- Closes the motor window in the back of a prosthetic finger, and is seen and touched.
- Datum: knuckle axis. x along the motor, y toward the finger's back, z across from the middle.
- Housing back: flat at y 13.8 from x 10.5 to 32.8, about 10 mm wide between rounded edges. Toward the knuckle it rises, to about y 15.1 at x 5.6, and toward the far end to y 14.1 at x 34.6.
- Window: x 7.0 to 32.7, z ±3.8.
- Motor: 10 mm diameter, axis at y 9.15, x 7.3 to 32.3. It stands 0.35 mm proud of the housing back.
- In the thumb, a rib of the outer shell, 6 mm wide, bears on the cover at y 15.2, from x 21 on.
- Loads: knocks and rubbing; in the thumb also about 25 N from the rib. The shell is held at x 41, a hard grip puts 11 N on its pad 45 mm beyond, and the rib's end lies 20 mm behind: 11 × 45 / 20.
- Environment: drips, dust, skin.
- 1,000 a year, all alike.

The motor stands out of its window, so the lid has to arch over it, yet stay under y 15.2 from x 21 on to suit the thumb as well. That leaves about 1 mm of material. PA12 printed from powder can be this thin, and needs no mould for a shape with a hollow underside. It is smoothed and painted.

- The top is an arc of 24 mm radius that peaks at y 15.1. Only at the knuckle end does the lid rise further.
- A hollow of 5.1 mm radius clears the motor by 0.1 mm and leaves 0.85 mm over it.
- The lid runs from x 5.6 to 34.6 and is 10.6 mm wide, so it overlaps the window by at least 1 mm and gives a rim for adhesive all round. It narrows to 9.6 mm toward its far end.
- A spigot of 25.2 × 7.1 mm locates it in the window, with 0.5 mm of play each way for a printed fit.
- Under the thumb's rib the lid sags by its 0.1 mm of clearance at roughly 10 N, with about 20 MPa in it, where PA12 bears some 45. Then it lies on the motor's case, which takes the rest of the 25 N.

Two places in the rim set the shape of the lid's ends:

- At the knuckle end the housing rises to meet the arc, and under the arc alone the rim would thin from 0.44 mm at the window to nothing. Powder printing needs about 0.6 mm. So the lid's top stays at least 0.7 mm above the housing, which takes it to y 15.8 at that end. The thumb's rib starts only at x 21, so there is room.
- At the window's corners the rim must outlast a shift of the lid, by 0.25 mm along and across. A far end only as wide as the window would leave 0.15 mm of rim there; the half width of 4.8 mm at x 33.1 and 34.6 gives 1 mm. At the knuckle end the lid's corners have a radius of 2 mm, which gives 1.2 mm of rim, where 4 mm would leave 0.4 mm.

The part in CadQuery (millimetres):

```python
"""Finger cover."""

import math
import cadquery as cq

PRINT_PLAY = 0.5  # across a printed seat
PROXIMAL_L = 42
MOTOR_TILT = 14  # against the line of the two pivots
MODULE = 0.6
TEETH = 19
SHIFT = 0.45
WORM_PITCH_D = 6.3
LEAD_ANGLE = math.degrees(math.asin(MODULE / WORM_PITCH_D))  # 5.5 degrees, of the worm on the motor's shaft; it helps to set the height of the motor's axis
LEAD = math.pi * MODULE / math.cos(math.radians(LEAD_ANGLE))
PITCH_R = TEETH * LEAD / math.tau
CENTRES = round(PITCH_R + SHIFT * MODULE + WORM_PITCH_D / 2, 2)
MOTOR_D = 10
MOTOR_L = 25
MOTOR_FACE = 7.3
HALF_W = 8
KNUCKLE_R, BULGE, EAR_R, BACK_Y = 11.5, (0.5, 3.5, 12.6), 5.4, 13.8
WINDOW_DEPTH = 3.8
WINDOW = (MOTOR_FACE - 0.3, MOTOR_FACE + MOTOR_L + 0.4)
COVER = (5.6, 34.6, 10.6, 1.3)  # from, to, width, crown
RIM_T, RIM_W = 0.7, 1  # least height over the housing; width beside the window at the far end


def polar(radius, degrees, centre=(0, 0)):
    return centre[0] + radius * math.cos(math.radians(degrees)), centre[1] + radius * math.sin(math.radians(degrees))


MIDDLE = polar(PROXIMAL_L, MOTOR_TILT)


def belt(*circles):
    """The outline of a belt led anticlockwise round circles (x, y, r); a negative r bends it inward."""
    spans = []
    for (x0, y0, r0), (x1, y1, r1) in zip(circles, circles[1:] + circles[:1]):
        out = math.degrees(math.atan2(y1 - y0, x1 - x0) - math.acos((r0 - r1) / math.hypot(x1 - x0, y1 - y0)))
        spans.append((polar(r0, out, (x0, y0)), polar(r1, out, (x1, y1)), out))
    path = cq.Workplane("XY").moveTo(*spans[-1][1])
    for (x, y, r), (_, _, before), (leave, onward, after) in zip(circles, spans[-1:] + spans, spans):
        turn = (after - before) % 360 - 360 * (r < 0)
        path = path.threePointArc(polar(r, before + turn / 2, (x, y)), leave).lineTo(*onward)
    return path.close()


def housing_outline(more=0.0):
    circles = [(0, 0, KNUCKLE_R), (25, -15, -17), (*MIDDLE, EAR_R), (32.8, BACK_Y + 6, -6), (10.5, BACK_Y + 5, -5), BULGE]
    return belt(*[(x, y, r + more) for x, y, r in circles])


start, end, wide, crown = COVER
side = [(start, wide / 2, 2), (end - 5.5, wide / 2, 3), (end - 1.5, WINDOW_DEPTH + RIM_W, 2), (end, WINDOW_DEPTH + RIM_W, 0.5)]

# the lid's outline, seen from the finger's back
lid = (
    cq.Workplane("XZ", origin=(0, BACK_Y, 0))
    .polyline([(x, -y) for x, y, r in side] + [(x, y) for x, y, r in side[::-1]])
    .close()
    .extrude(-(crown + 1))
)
for x, _, r in side:
    lid = lid.edges("|Y").filter(lambda e: abs(e.Center().x - x) < 0.01).fillet(r)

spigot = cq.Workplane("XY", origin=(sum(WINDOW) / 2, BACK_Y, 0)).box(
    WINDOW[1] - WINDOW[0] - PRINT_PLAY, 1.8, 2 * WINDOW_DEPTH - PRINT_PLAY
)
motor = cq.Workplane("YZ", origin=(WINDOW[0], CENTRES, 0)).circle(MOTOR_D / 2 + 0.1).extrude(WINDOW[1] - WINDOW[0])

cover = (
    cq.Workplane("YZ", origin=(0, BACK_Y + crown - 24, 0))
    .circle(24)
    .extrude(end + 1)
    .union(housing_outline(RIM_T).extrude(HALF_W, both=True))  # keeps the rim thick enough to print where the housing rises
    .intersect(lid)
    .cut(housing_outline().extrude(HALF_W, both=True))
    .union(spigot)  # a spigot locates it in the window
    .cut(motor)
)

result = cover
```
